- Job: hold a depth camera under the head of a driverless truck, so that it looks forward and 24° down. The angle must not drift or need setting after a camera is replaced.
- Camera: 0.65 kg, 84 mm high, 100 mm wide, 58 mm deep. Each side has two M5 threads: one at the centre, one 18 mm toward its top and 18 mm toward its back.
- Position, from the middle of the mounting screws on the floor above: camera centre 56 mm forward and 69 mm down.
- Mounting: the underside of a sheet floor, with two M4 nuts at 32 mm either side of the centre line. The floor ends 12 mm in front of these screws, and the foot of a warning lamp begins 12 mm behind them.
- The camera's front and back must stay free for lenses and plug.
- Surroundings: dry, indoors, braking at 1.7 m/s².
- Quantity: 300 a year.

Two screws per side fix the angle by geometry, as closely as their holes fit. With the camera tilted 24°, its second thread comes to lie 47 mm forward and 45 mm down, so I drill each cheek at both places. With 5.5 mm holes in both cheeks, a new camera wouldn't return to the same view without setting: the holes are 25.5 mm apart, and an M5 screw's thread measures 4.83 to 4.98 mm, so the camera could sit 1.2° to 1.5° off either way. The left cheek therefore fits more closely: its hole at the camera's centre is 5.1 mm, and the other is a slot 5.1 mm wide and 5.5 mm long that points at it. Both are plugged while the bracket is painted, as paint could close them to the screws. That leaves 0.3° to 0.6°, and the slot's length allows for small errors in the spacing of holes and threads. The other cheek keeps 5.5 mm, so that all four screws find their threads. The camera's nose is pressed down while they are tightened, so that the remaining play always falls to the same side.

The part is a U of 3 mm S235, laser cut, bent twice and painted black. The cheeks are 100 mm apart inside and fit the camera's sides; front and back stay open.

Only a strip 20 mm wide joins the cheeks at the top, with two 4.5 mm holes for the mounting screws. The camera's weight, 6.4 N at 56 mm, makes 0.36 N m there; the bracket's own 4.1 N at 8 mm adds 0.03 N m, and braking in reverse 0.11 N m. Over the 10 mm from screw line to the strip's rear edge that is about 50 N. The screws hold this and both weights, about 61 N shared by two, which is little for M4.

The cheeks' outlines are rounded. They also run back and down behind the mounting strip.

The model, in FreeCAD:

```python
"""Camera bracket. Lies on its back, so its z points down from the floor that it hangs under.
x points to the truck's rear, and starts 62 mm in front of the mounting screws.
HOUSING_Z (the floor's underside) and the second figure of CAMERA_AT are heights above the ground."""

import math
import FreeCAD as App
import Part
from FreeCAD import Vector


def sin(a):
    return math.sin(math.radians(a))


def cos(a):
    return math.cos(math.radians(a))


def outline(points, radii):
    """A closed polygon as a face; radii rounds the corners of a dict {index: radius}."""
    corners = []
    for k, p in enumerate(points):
        r = radii.get(k, 0)
        if r:
            u = (points[k - 1] - p).normalize()
            v = (points[(k + 1) % len(points)] - p).normalize()
            angle = u.getAngle(v) / 2
            reach = r / math.tan(angle)
            middle = p + (u + v).normalize() * (r / math.sin(angle) - r)
            corners.append((p + u * reach, middle, p + v * reach))
        else:
            corners.append((p, None, p))
    edges = []
    for k, (start, middle, end) in enumerate(corners):
        edges.append(Part.LineSegment(corners[k - 1][2], start).toShape())
        if middle is not None:
            edges.append(Part.Arc(start, middle, end).toShape())
    return Part.Face(Part.Wire(edges))


HOUSING_Z = 1450
CAMERA, CAMERA_AT, CAMERA_TILT, CAMERA_SCREWS = (84, 100, 58), (6, 1381), 24, [(0, 0), (18, -18)]
CAMERA_FIT = (5.1, 5.5)  # the left cheek's hole and slot, which set the camera's angle: width, and the slot's length; plugged for painting
CAMERA_BRACKET_X = 62
STAY_T = 3
FLOOR_SCREWS = [(CAMERA_BRACKET_X, y) for y in (-32, 32)]
X, Y, Z = Vector(1, 0, 0), Vector(0, 1, 0), Vector(0, 0, 1)
CLEAR = {3: 3.4, 4: 4.5, 5: 5.5, 6: 6.6, 8: 9, 12: 13}


def drill(shape, points, way, d, depth):
    """Holes that start at the points and run along way."""
    return shape.cut([Part.makeCylinder(d / 2, depth, p, way) for p in points])


def camera_point(x, z):
    """z is the camera's line of sight, x its top."""
    sight = Vector(-cos(CAMERA_TILT), 0, -sin(CAMERA_TILT))
    top = Vector(-sin(CAMERA_TILT), 0, cos(CAMERA_TILT))
    return Vector(CAMERA_AT[0], 0, CAMERA_AT[1]) + top * x + sight * z


t, half, a, b = STAY_T, CAMERA[1] / 2 - STAY_T, CAMERA_BRACKET_X - 10, CAMERA_BRACKET_X + 10

# floor plate with its two bends, up to the cheeks
inner, outer = half + t, half + 2 * t
section = [(-outer, 3 * t), (-outer, 0), (outer, 0), (outer, 3 * t), (inner, 3 * t), (inner, t), (-inner, t), (-inner, 3 * t)]
channel = outline([Vector(a, y, z) for y, z in section], {1: 2 * t, 2: 2 * t, 5: t, 6: t}).extrude(X * (b - a))

side = [(100, 3 * t), (100, 98), (66, 98), (44, 82), (-4, 84), (-12, 58), (26, 3 * t)]
cheek = outline([Vector(x, inner, h) for x, h in side], {0: 4, 1: 6, 2: 10, 3: 10, 4: 8, 5: 10, 6: 6}).extrude(Y * t)
bracket = channel.multiFuse([cheek, cheek.mirror(Vector(0, 0, 0), Y)]).removeSplitter()

bracket = drill(bracket, [Vector(x, y, t) for x, y in FLOOR_SCREWS], -Z, CLEAR[4], t)
pivots = [camera_point(x, z) for x, z in CAMERA_SCREWS]
bracket = drill(bracket, [Vector(p.x, 0, HOUSING_Z - p.z) for p in pivots], -Y, CLEAR[5], outer)  # right cheek
hole, slot = [Vector(p.x, outer, HOUSING_Z - p.z) for p in pivots]  # left cheek
bracket = drill(bracket, [hole], -Y, CAMERA_FIT[0], 2 * t)

r = CAMERA_FIT[0] / 2
along = (hole - slot).normalize()
across = along.cross(Y) * r
c1 = slot + along * (CAMERA_FIT[1] / 2 - r)
c2 = slot - along * (CAMERA_FIT[1] / 2 - r)
slot_wire = Part.Wire([
    Part.LineSegment(c2 + across, c1 + across).toShape(),
    Part.Arc(c1 + across, c1 + along * r, c1 - across).toShape(),
    Part.LineSegment(c1 - across, c2 - across).toShape(),
    Part.Arc(c2 - across, c2 - along * r, c2 + across).toShape(),
])
bracket = bracket.cut(Part.Face(slot_wire).extrude(Y * (-2 * t)))

result = bracket
Part.show(result)
```
